- Use: a fixed hand-hold that steadies a lifter while he squats.
- Datum: the centre of the top face of a steel cap, 60.3 mm across, on an upright that leans 5.3° forward.
- Direction: plumb when seen from the side, 9° inward when seen from the front.
- A bought closed rubber grip for 1 inch (25.4 mm) tube covers the top 122 mm. The covered end should lie 300 to 340 mm from the datum.
- Load: 500 N in any level direction, at the middle of the grip.
- Sweaty hands, daily disinfectant.
- Two per machine, 240 a year.

The grip fixes the outside at 25.4 mm. At a length of 318 mm the hand pulls 257 mm from the cap: 500 × 257 = 129 N m. With a 3 mm wall the tube has 1,060 mm³, so the foot sees 121 MPa. S355 gives a factor of 2.9, which is a reserve for rougher pulls.

The cap leans forward and the handle inward. The two angles combine to 10.4°, so a single saw cut at that angle seats the tube flat on the cap. Nothing is bent. The top is cut square and left open, since the closed grip covers it after powder coating.

The model, in CadQuery:

```python
"""Handle. The tube lies along +x, with the brief's datum at the origin; the upright's axis leans from +x toward +y.
Only the two WAY vectors are in the machine's axes, with z up."""

from math import cos, degrees, radians, sin
import cadquery as cq

HANDLE_D = 25.4
LEAN = 5.3
UPRIGHT_WAY = cq.Vector(0, -sin(radians(LEAN)), cos(radians(LEAN)))
HANDLE_L, HANDLE_LEAN = 318, 9
HANDLE_WALL = 3
HANDLE_WAY = cq.Vector(-sin(radians(HANDLE_LEAN)), 0, cos(radians(HANDLE_LEAN)))
HANDLE_MITRE = degrees(HANDLE_WAY.getAngle(UPRIGHT_WAY))


def round_tube(d, start, end, wall):
    return (
        cq.Workplane("YZ")
        .workplane(offset=start)
        .circle(d / 2)
        .circle(d / 2 - wall)
        .extrude(end - start)
    )


mitre = cq.Plane(
    origin=(0, 0, 0),
    xDir=(0, 0, 1),
    normal=(cos(radians(HANDLE_MITRE)), sin(radians(HANDLE_MITRE)), 0),
)
waste = cq.Workplane(mitre).rect(4 * HANDLE_D, 4 * HANDLE_D).extrude(-2 * HANDLE_D)

handle = round_tube(HANDLE_D, -HANDLE_D, HANDLE_L, HANDLE_WALL).cut(waste)

result = handle
```
